- A service door that is opened by hand, on one side of the machine for every battery charge, and keeps out 0.055 MPa of water in between.
- Datum: centre of the opening, 310 × 240 mm.
- It closes on a coaming of 400 × 330 mm with 55 mm corners, over a 3 mm shim and a rubber band of 332 × 262 mm.
- Four hand screws M12 hold it, at (± 178, ± 95). Each passes through a block of 38 × 64 mm, 35 mm high, that is welded to the door's outer face. A handle of 16 mm rod is welded to the same face.
- Two hinge straps are welded to its outer face along one upright edge. A padlock eye, 48 mm wide, is welded to the other edge and reaches 7 mm further in than the door's inner face.
- 8 a year.

Water presses this door shut, and over so small an opening it stresses the plate by only a few MPa. Stiffness is what counts: near the surface four screws, 356 mm apart, must squeeze the rubber evenly along the whole edge. I use 19 mm S355 plate. It is 3.4 times as stiff as 12.7 mm, and it stays flat when blocks, handle, straps and eye are welded on.

The outline follows the coaming, 330 mm high with 55 mm corners, but is 410 mm wide. The 5 mm of overhang at each end brings the root of the padlock eye clear of the coaming's side, which it would otherwise touch.

The screws pass through 13.5 mm holes. Cutting the outline and holes is all the shaping it needs.

The model, in build123d:

```python
"""Dogged hatch."""

import math
from build123d import *

def grid(xs, ys):
    return [(x, y) for x in xs for y in ys]


def box_corners(x0, x1, y0, y1, r=0):
    return [(x0, y0, r), (x1, y0, r), (x1, y1, r), (x0, y1, r)]


T19 = 19.05
CLEAR = {10: 11, 12: 13.5, 16: 17.5, 20: 22, 24: 25}
HATCH_L = 400
HATCH_H = 330
DOGS = grid((-178, 178), (-95, 95))


def outline(*corners):
    """A face through its corners (x, y); a third number rounds that corner."""
    runs = []
    for before, here, after in zip(corners[-1:] + corners[:-1], corners, corners[1:] + corners[:1]):
        p = Vector(*here[:2])
        if len(here) < 3 or not here[2]:
            runs.append([p])
            continue
        u, v = (Vector(*before[:2]) - p).normalized(), (Vector(*after[:2]) - p).normalized()
        half = math.acos(u.dot(v)) / 2
        leg = here[2] / math.tan(half)
        runs.append([p + u * leg, p + (u + v).normalized() * (here[2] / math.sin(half) - here[2]), p + v * leg])
    edges = []
    for run, following in zip(runs, runs[1:] + runs[:1]):
        if len(run) == 3:
            edges.append(Edge.make_three_point_arc(*run))
        if (run[-1] - following[0]).length > 1e-6:
            edges.append(Edge.make_line(run[-1], following[0]))
    face = Face(Wire(edges))
    return face if face.normal_at().Z > 0 else -face


def rect(x0, x1, y0, y1, r=0):
    return outline(*box_corners(x0, x1, y0, y1, r))


def pad(length, width, r=0, centre=(0, 0)):
    return rect(centre[0] - length / 2, centre[0] + length / 2, centre[1] - width / 2, centre[1] + width / 2, r)


t = T19
shape = pad(HATCH_L + 10, HATCH_H, 55)
holes = {CLEAR[12]: DOGS}
windows = ()

with BuildPart() as flat:
    with BuildSketch():
        add(shape)
        for window in windows:
            add(window, mode=Mode.SUBTRACT)
        for d, spots in (holes or {}).items():
            with Locations(*spots):
                Circle(d / 2, mode=Mode.SUBTRACT)
    extrude(amount=t, dir=(0, 0, 1))

result = flat.part
```
